The last gear of a miniature gearbox drives the output shaft with 0.069 N m in short spells, at up to 100 rpm, and with 0.216 N m for a moment if the shaft is blocked. Its pinion has 12 teeth of module 0.15, 20 degrees, shifted +0.4, on an axis 3.6 mm away; the reduction should be about 2.9. Take the front of the shaft's collar as zero. The collar is 3.6 mm across and 0.3 mm thick, and its front runs on a shim, so the gear may not stand out past it. Behind it the shaft has a D seat of 2.41 mm diameter, with a flat 0.88 mm from the axis and edges rounded to 0.6 mm. Another gear turns from 1.75 mm on. The shaft is hard, and 100,000 gears are wanted a year.

Tooth load is the highest in the train: 0.069 N m / 2.68 mm = 26 N, and 81 N when blocked. So the gear uses nearly all the room, 1.7 mm wide, and is hardened 42CrMo4.

A 36-tooth wheel would fit the 3.6 mm centres only with a −0.4 shift and thin roots. With 35 teeth there is room for a shift of +0.13 and thicker roots, at a ratio of 2.92.

A recess, 3.7 mm across and 0.3 mm deep, swallows the collar, so the teeth extend over it. There is still 0.6 mm between recess and tooth roots.

The gear is metal-injection moulded, then its bore is broached to a 2.4 mm D before hardening. A hard gear may crack on a heavy press fit, so interference is 0.01 mm at most, and retaining compound fills the rest. The bore's flat lies at 0.9 mm and its corners have a 0.4 mm radius, which keeps both clear of the seat.

The model, in CadQuery:

```python
"""Output gear."""

from math import acos, atan2, cos, degrees, pi, radians, sin, tan
import cadquery as cq

GEAR_SEAT_D = 2.4
GEAR_SEAT_FLAT = 0.9  # from the axis
GEAR_SEAT_R = 0.4  # in the corners of the D
SHAFT_COLLAR_T = 0.3
GEAR_RECESS_D = 3.7  # takes the collar flush
MODULE = 0.15
ROOT_CLEARANCE = 0.25 * MODULE
PRESSURE_ANGLE = 20
SHIFT = 0.4  # on all pinions
STRONG_SHIFT = 0.13  # the two last wheels have a tooth less than their centres allow, and thick roots in its place
WHEEL_SHIFT = {"first": -SHIFT, "second": -SHIFT, "third": -SHIFT, "fourth": STRONG_SHIFT, "output": STRONG_SHIFT}
BACKLASH = 0.03  # taken off the wheels; the teeth must run true to the broached bore within 0.02
WHEEL_TEETH = {"first": 25, "second": 34, "third": 36, "fourth": 34, "output": 35}
OUTPUT_GEAR_W = 1.7


def polar(r, angle):
    return r * cos(radians(angle)), r * sin(radians(angle))


def tip_d(teeth, shift):
    return MODULE * (teeth + 2 + 2 * shift)


def root_d(teeth, shift):
    return MODULE * (teeth - 2.5 + 2 * shift)


def flank(teeth, shift, thinning, radius):
    """Half of an involute tooth's angle at that radius, in degrees."""
    alpha = radians(PRESSURE_ANGLE)
    base = MODULE * teeth / 2 * cos(alpha)
    roll = acos(min(base / radius, 1))
    thick = MODULE * (pi / 2 + 2 * shift * tan(alpha)) - thinning
    return degrees(thick / (MODULE * teeth) + tan(alpha) - alpha - tan(roll) + roll)


def gear_outline(teeth, shift, thinning=0):
    """Involute teeth, the first on +x; each root is one arc, tangent to both flanks."""
    root, tip = root_d(teeth, shift) / 2, tip_d(teeth, shift) / 2
    pitch = 360 / teeth
    start = max(root + ROOT_CLEARANCE, MODULE * teeth / 2 * cos(radians(PRESSURE_ANGLE)))
    side = [(r, flank(teeth, shift, thinning, r)) for r in (start, (start + tip) / 2, tip)]
    arc = cq.Edge.makeThreePointArc(*[cq.Vector(*polar(r, half - pitch / 2)) for r, half in side])
    center, radius = arc.arcCenter(), arc.radius()
    reach = center - cq.Vector(root, 0)
    root_r = (reach.Length**2 - radius**2) / (2 * (radius + reach.x))
    foot = center + (cq.Vector(root_r, 0) - reach).normalized() * radius
    side[0] = foot.Length, pitch / 2 + degrees(atan2(foot.y, foot.x))
    outline = cq.Workplane("XY").moveTo(*polar(foot.Length, -side[0][1]))
    for k in range(teeth):
        rising = [polar(r, k * pitch - half) for r, half in side]
        falling = [polar(r, k * pitch + half) for r, half in reversed(side)]
        outline = (
            outline.threePointArc(rising[1], rising[2])
            .threePointArc(polar(tip, k * pitch), falling[0])
            .threePointArc(falling[1], falling[2])
            .threePointArc(polar(root, (k + 0.5) * pitch), polar(foot.Length, (k + 1) * pitch - side[0][1]))
        )
    return outline.close()


def d_outline(diameter, flat, corner_r=0):
    """A round with one flat, that far from the axis on +y."""
    outline = (
        cq.Sketch()
        .circle(diameter / 2)
        .push([(0, flat + diameter / 2)])
        .rect(diameter, diameter, mode="s")
        .reset()
    )
    if corner_r:
        outline = outline.vertices(">Y").fillet(corner_r).reset()
    return outline


bored = True

gear = gear_outline(WHEEL_TEETH["output"], WHEEL_SHIFT["output"], BACKLASH).extrude(OUTPUT_GEAR_W)
gear = gear.cut(cq.Workplane("XY").circle(GEAR_RECESS_D / 2).extrude(SHAFT_COLLAR_T))
if bored:
    seat = d_outline(GEAR_SEAT_D, GEAR_SEAT_FLAT, GEAR_SEAT_R)
    gear = gear.cut(cq.Workplane("XY").placeSketch(seat).extrude(OUTPUT_GEAR_W))

result = gear
```
